An acid cabinet's hose socket and its locking sleeve are held in an inner wall by this part, against 1180 N toward the driver (880 N from 7 bar in the line and a 300 N pull) and against a 10 kg hose's twist and weight. Measured inward from the socket's mouth, the wall's face lies at 26 mm, with a 102.5 mm hole and, 22 mm deeper, four M10 threads at 45° on a 125 mm circle; the socket's M72 x 2 thread ends at 88, before an 80 mm collar; the 89.7 mm sleeve's rear edge slides from 56 to a stop at 68, where its 79 mm spring also bears. An 8 mm lock pin, its tip chamfered by 1 mm, reaches in from the left at 60.5, to 41 mm from the axis, and stays behind when the coupler is drawn out forward; acid drips, 5 to 40 °C, 60 a year.

This part is flange, guide and nut in one, turned from PP, since it meets only drips.

The flange is 165 mm across and 12 thick. Spot faces 5 mm deep take the screw heads and leave 7 mm under them. A straight pull puts 1180 / 4 = 295 N on each screw; the hose's weight is to be tested.

Behind it a 102 mm hub passes through the wall. Its 90 mm well guides the sleeve over more than 40 mm, and the floor at 68 stops it. The socket screws in from the rear, and its collar bears on the hub's end: 1180 / 955 mm² = 1.2 MPa. Two M6 set screws at 79 mm keep it from turning.

The lock pin gets a 14 mm slot that is open to the rear, or the coupler couldn't be drawn out past it. The slot ends 40.5 mm from the axis, so the spring's seat stays whole.

The model, in build123d:

```python
"""Coupler flange."""

import math
from types import SimpleNamespace as Sizes
from build123d import *

G14, G38, G1 = (13.157, 1.337), (16.662, 1.337), (33.249, 2.309)  # ISO 228
M6 = (6, 1)
PIPE_TAP_DRILLS = {G14: 11.8, G38: 15, G1: 30.5}
RUN_OUT = 2  # pitches of drilled hole under a thread
POINT, POINTED_TO = 0.3, 25  # a drill's point over its diameter; larger drills are flat
CLEAR = {3: 3.4, 4: 4.5, 5: 5.5, 8: 9, 10: 11}
FLANGE_D, FLANGE_T, FLANGE_CIRCLE, FLANGE_AT, FLANGE_SPOT = 165, 12, 125, 14, (19, 5)  # EN 1092 DN50 pattern
WELL_D, WELL_FLOOR, WELL_END = 102, 68, 88
SET_SCREW_AT = 79
SET_SCREW_ANGLES = (90, 270)
LOCK_D = 90
LOCK_END = 56
LOCK_POCKET = 82
SOCKET_THREAD = (72, 2)
LOCK_SLOT_W, LOCK_SLOT_R, LOCK_SLOT_FLOOR, LOCK_SLOT_AT = 14, 6, LOCK_POCKET / 2 - 0.5, LOCK_END - 1  # open to the rear, so that the coupler draws out past the pin
CUT = Mode.SUBTRACT
HERE = ((0, 0),)
UP = (0, 0, 1)
DOWN = (0, 0, -1)


def rod(d, start, end, at=HERE, mode=Mode.ADD, plane=Plane.XY):
    """Round bosses or holes between two heights over a plane."""
    with BuildSketch(plane.offset(start)) as section:
        with Locations(*at):
            Circle(d / 2)
    extrude(section.sketch, end - start, dir=plane.z_dir, mode=mode)


def minor(size):
    """The bored core of an inside thread."""
    return round(size[0] - size[1], 1)


def tap_drill(size):
    return PIPE_TAP_DRILLS.get(size, minor(size))


def holes(size, depth, mouths, out=UP, end="point", core=tap_drill):
    """Like holes of a diameter or a thread, with their mouths on a face that looks along out. They end in the drill's "point", "flat" or go "through"."""
    thread = size if isinstance(size, tuple) else None
    d = core(size) if thread else size
    run_out = math.ceil(RUN_OUT * thread[1]) if thread and end != "through" else 0
    return Sizes(d=d, depth=depth + run_out, thread=thread, thread_l=depth, mouths=mouths, out=out, end="flat" if d > POINTED_TO else end)


def drill(*patterns):
    for hole in patterns:
        for mouth in hole.mouths:
            face = Plane(mouth, z_dir=hole.out)
            rod(hole.d, -hole.depth, 0, mode=CUT, plane=face)
            if hole.thread:
                rod(hole.thread[0], -hole.thread_l, 0, mode=CUT, plane=face)
            if hole.end == "point":
                with Locations(face.offset(-hole.depth)):
                    Cone(0, hole.d / 2, POINT * hole.d, align=(Align.CENTER, Align.CENTER, Align.MAX), mode=CUT)


def level(z, places=HERE):
    return [(x, y, z) for x, y in places]


def polar(r, angle, at=(0, 0)):
    return at[0] + r * math.cos(math.radians(angle)), at[1] + r * math.sin(math.radians(angle))


def bolt_circle(d, count, start=45, at=(0, 0)):
    return [polar(d / 2, start + 360 * k / count, at) for k in range(count)]


FLANGE_BOLTS = level(FLANGE_AT, bolt_circle(FLANGE_CIRCLE, 4))
FLANGE_HOLES = [holes(*FLANGE_SPOT, FLANGE_BOLTS, DOWN, "flat"), holes(CLEAR[10], FLANGE_T, FLANGE_BOLTS, DOWN, "through")]
SET_SCREW_HOLES = [holes(M6, (WELL_D - SOCKET_THREAD[0]) / 2 + 1, [(*polar(WELL_D / 2, angle), SET_SCREW_AT)], (*polar(1, angle), 0), "through") for angle in SET_SCREW_ANGLES]


def lock_slot():
    with BuildSketch(Plane.XY.offset(LOCK_SLOT_AT)) as slot:
        with Locations((WELL_D / 2, 0)):
            RectangleRounded(WELL_D - 2 * LOCK_SLOT_FLOOR, LOCK_SLOT_W, LOCK_SLOT_R)
    return slot.sketch


with BuildPart() as flange:
    rod(FLANGE_D, FLANGE_AT, FLANGE_AT + FLANGE_T)
    rod(WELL_D, FLANGE_AT, WELL_END)
    chamfer(flange.edges().group_by(Axis.Z)[0] + flange.edges().group_by(Axis.Z)[-1], 1)
    rod(LOCK_D, FLANGE_AT, WELL_FLOOR, mode=CUT)
    rod(SOCKET_THREAD[0], WELL_FLOOR, WELL_END, mode=CUT)
    extrude(lock_slot(), WELL_END - LOCK_SLOT_AT, mode=CUT)
    drill(*FLANGE_HOLES, *SET_SCREW_HOLES)

result = flange.part
```
